- Presses a welding torch of 15 to 20 mm diameter into a fixed clamp half, and comes off without being dropped in pieces.
- Datum: the fixed half's flat face and the torch's axis. That face has a vee 18 mm wide and 5 mm deep, and is 30 mm high along the torch.
- At +30 mm: a fixed M10 stud stands 56 mm out of the face. A 2 mm washer of 20 mm diameter and a wing nut with 9 mm of thread go on it and should sit fully on the thread.
- At −30 mm: an M8 eye bolt with an eye 18 mm across and 9 mm thick. It stays hinged to this part on an 8 mm pin, 30 mm long.
- Bolt force: 1.5 kN on each side.
- Hot, with spatter; handled with gloves.
- 300 a year.

The eye sets the thickness. It is 18 mm across and must lie between the cap's faces, so I make the ends 19 mm thick. With a 20 mm torch the halves stand about 12 mm apart. With washer and nut that takes 42 mm of the stud's 56 mm.

A 90° vee, 9 mm deep, holds the torch on two flanks. It would weaken the middle, so a hump raises the thickness there to 28 mm and again leaves 19 mm. The bolts bend this section with at most 1.5 kN × 30 mm = 45 N m, or 25 MPa over 30 × 19 mm. With its fillet, the hump ends 19.8 mm from the middle, just clear of the washer.

One end is forked. Its slot is 10 mm wide and 21 mm long, and gives the eye room to swing. An 8 mm cross hole takes the pin. The other end has an 11 mm hole for the stud.

A356 is investment-cast with vee, hump and fork in place, and only the two holes are drilled.

The model, in build123d:

```python
"""Torch clamp cap."""

from build123d import *

CLEAR = {3: 3.4, 4: 4.5, 5: 5.5, 6: 6.6, 8: 9, 10: 11, 12: 13.5}
BLEND_R = 2
CLAMP_L = 80
CLAMP_H = 30
CLAMP_JAW_T = 19
CLAMP_HUMP = 28
CLAMP_HUMP_W = 34
CLAMP_BOLT_Y = 30
CLAMP_VEE = 9
FORK_L, FORK_W, FORK_PIN_D = 21, 10, 8


def outline(plane, points):
    """A closed polygon as a sketch, whichever way round it is listed."""
    turn = sum(a[0] * b[1] - a[1] * b[0] for a, b in zip(points, points[1:] + points[:1]))
    with BuildSketch(plane) as sketch:
        Polygon(*(points if turn > 0 else points[::-1]), align=None)
    return sketch.sketch


def circles(plane, d, spots=((0, 0),), bore=0):
    with BuildSketch(plane) as sketch:
        with Locations(*spots):
            Circle(d / 2)
            if bore:
                Circle(bore / 2, mode=Mode.SUBTRACT)
    return sketch.sketch


def rectangles(plane, w, h, spots=((0, 0),), r=0):
    with BuildSketch(plane) as sketch:
        with Locations(*spots):
            RectangleRounded(w, h, r) if r else Rectangle(w, h)
    return sketch.sketch


def cut(sketch, depth, both=False):
    extrude(sketch, amount=depth, both=both, mode=Mode.SUBTRACT)


def drill(plane, d, depth, spots=((0, 0),), both=False):
    cut(circles(plane, d, spots), depth, both)


def clamp_cap_casting():
    """The loose half; x = 0 faces the fixed one."""
    half = [(0, CLAMP_VEE), (0, CLAMP_L / 2), (-CLAMP_JAW_T, CLAMP_L / 2), (-CLAMP_JAW_T, CLAMP_HUMP_W / 2 + 1), (-CLAMP_HUMP, CLAMP_HUMP_W / 2)]
    with BuildPart() as casting:
        extrude(outline(Plane.XY, [(-CLAMP_VEE, 0)] + half + [(x, -y) for x, y in half[::-1]]), amount=CLAMP_H / 2, both=True)
        fillet([e for e in casting.edges().filter_by(Axis.Z) if e.center().X < -1], BLEND_R)
        cut(rectangles(Plane.YZ, 2 * FORK_L, FORK_W, [(-CLAMP_L / 2, 0)], r=1), -CLAMP_HUMP)  # for the eye bolt
    return casting.part


with BuildPart() as cap:
    add(clamp_cap_casting())
    drill(Plane.XY, FORK_PIN_D, CLAMP_H, [(-CLAMP_JAW_T / 2, -CLAMP_BOLT_Y)], both=True)
    drill(Plane.YZ, CLEAR[10], -CLAMP_JAW_T, [(CLAMP_BOLT_Y, 0)])

result = cap.part
```
